A satellite receiver with a compass stands on a short tube above a drone's deck. One of these fittings joins the tube to the deck and another, upside down, joins it to the receiver. The compass must keep pointing to the nose.

Interfaces, from the tube's axis and the surface the fitting stands on:
- Tube: 8 mm outside, 6 mm inside, its end 8 mm from that surface. One wall has a 3.1 mm hole, 6 mm from the tube's end.
- Deck: 2 mm thick, a 3.4 mm hole on the axis and a 2.6 mm hole 9.5 mm off it.
- Receiver: 32 g, a flat base 40 mm across, with a 2.6 mm hole 9.5 mm off the axis and no thread.
- A cover's wall stands 18 mm from the axis.

No magnetic material in the fitting itself. 24 a year.

The fitting is round and must not disturb a compass, so I turn it from 6061 bar and anodise it black.

A flange 24 mm in diameter and 3 mm thick stays inside the 18 mm limit and gives the receiver a broad face for glue. The body is 14 mm in diameter and 20 mm high. Its bore, 8.1 mm wide and 12 mm deep, leaves the tube's end 8 mm above the base. An M3 thread on the axis takes a screw from under the deck.

Heading is kept at two places. A hole of 2.48 mm in the flange, 9.5 mm off the axis, holds a pressed 2.5 mm dowel that enters the deck or the receiver. An M3 set screw, 14 mm up, passes the hole in the tube's near wall and presses on the far wall, so it clocks the tube and clamps it. Dowel and set screw must be austenitic stainless steel: the common hardened ones are magnetic, and at the upper fitting they would sit right under the compass.

The model, in FreeCAD:

```python
"""Mast socket."""

import FreeCAD as App
import Part
from FreeCAD import Vector

M3 = 3
DOWEL_SEAT = 2.48
LEAD_IN, EDGE = 0.5, 0.3
MAST_D = 8
SOCKET_FLANGE_D, SOCKET_FLANGE_T, SOCKET_D, SOCKET_H, SOCKET_DEPTH = 24, 3, 14, 20, 12
MAST_DOWEL_X = -9.5
MAST_PIN_Z = SOCKET_H - SOCKET_DEPTH / 2


def half_section(points):
    """A turned piece's section from (radius, z) corners."""
    corners = [Vector(r, 0, z) for r, z in points]
    return Part.Face(Part.makePolygon(corners + corners[:1]))


SOCKET_BORE = MAST_D + 0.1

profile = [(0, 0), (SOCKET_FLANGE_D / 2, 0), (SOCKET_FLANGE_D / 2, SOCKET_FLANGE_T), (SOCKET_D / 2 + 1, SOCKET_FLANGE_T), (SOCKET_D / 2, SOCKET_FLANGE_T + 1),
           (SOCKET_D / 2, SOCKET_H - LEAD_IN), (SOCKET_D / 2 - LEAD_IN, SOCKET_H), (0, SOCKET_H)]
socket = half_section(profile).revolve(Vector(0, 0, 0), Vector(0, 0, 1), 360)

bore = Part.makeCylinder(SOCKET_BORE / 2, SOCKET_DEPTH, Vector(0, 0, SOCKET_H - SOCKET_DEPTH))
sink_r = SOCKET_BORE / 2 + EDGE
countersink = Part.makeCone(0, sink_r, sink_r, Vector(0, 0, SOCKET_H - sink_r))
screw_hole = Part.makeCylinder(M3 / 2, SOCKET_H)
pin_hole = Part.makeCylinder(M3 / 2, SOCKET_D, Vector(0, 0, MAST_PIN_Z), Vector(1, 0, 0))
dowel_hole = Part.makeCylinder(DOWEL_SEAT / 2, SOCKET_FLANGE_T, Vector(MAST_DOWEL_X, 0, 0))

for hole in (bore, countersink, screw_hole, pin_hole, dowel_hole):
    socket = socket.cut(hole)

result = socket
Part.show(result)
```
